To reach the pump, filter and waste container of a solvent cabinet, staff pull off a panel by hand; each cabinet has three, so 60 are needed a year. It closes a 560 x 444 mm opening with 6 mm corners in a 10 mm wall, against bars that reach 10 mm into the opening from above and below, flush with the wall's inner face; measured from the opening's middle and seen from outside, 40 N magnetic catches wait behind it at (-90, 205.5) and (90, -205.5), and a safety switch at (0, 203) must be pressed while it is in place. The catches' 1.2 mm strike plates take 2.9 x 6.5 mm tapping screws 31 mm apart, two snap-in finger pulls have 49.8 mm bodies with barbs 10 mm behind the rim, and isopropanol and water may splash the panel.

The panel should come off with two hands and go back where it presses the switch. I mill it from 10 mm polypropylene sheet: it stands the solvent, lies flush with the wall, and has the thickness behind which the pulls' barbs snap.

It measures 557 x 442.5 mm. Standing on the opening's lower edge it has 1.5 mm of room at each side and at the top, so it lifts in without aiming. The bars stop it, and its plain rear face holds the switch in.

One strike sits near the top edge and one near the bottom, so the two catches hold both. Together they hold with 80 N, at most 40 N for each hand. The 50 mm holes for the pulls are 300 mm apart and 186 mm above the middle, as high as they can go below the upper bar.

The strikes' pilot holes are 7 mm deep from behind. That leaves 3 mm of sheet, and the outer face stays closed.

CAD program (CadQuery, mm):

```python
"""Access panel."""

import cadquery as cq

SIDES = (-1, 1)
PILOT = {2.9: 2.2, 3.5: 2.7}
WALL = 10
CORNER_R = 6
PANEL_W = 560
PANEL_H = 444
PANEL_GAP = 1.5
ROUND_PULL_HOLE = 50
ROUND_PULLS = ((-150, 186), (150, 186))
STOP_BAR_H = 20
PANEL_CATCH_X = 90
CATCH_H = 13
STRIKE_PITCH = 31
STRIKE_INSET = STOP_BAR_H / 2 + CATCH_H / 2


def pair(pitch, at=(0, 0)):
    return [(at[0] + s * pitch / 2, at[1]) for s in SIDES]


panel = (
    cq.Workplane("XZ")
    .center(0, -PANEL_GAP / 2)
    .rect(PANEL_W - 2 * PANEL_GAP, PANEL_H - PANEL_GAP)
    .extrude(-WALL)
    .edges("|Y")
    .fillet(CORNER_R)
)
pulls = cq.Workplane("XZ").pushPoints(ROUND_PULLS).circle(ROUND_PULL_HOLE / 2).extrude(-WALL)
panel = panel.cut(pulls)

for s in SIDES:
    strikes = (
        cq.Workplane("XZ", origin=(0, WALL, 0))
        .pushPoints(pair(STRIKE_PITCH, (s * PANEL_CATCH_X, s * (STRIKE_INSET - PANEL_H / 2))))
        .circle(PILOT[2.9] / 2)
        .extrude(7)
    )
    panel = panel.cut(strikes)

result = panel
```
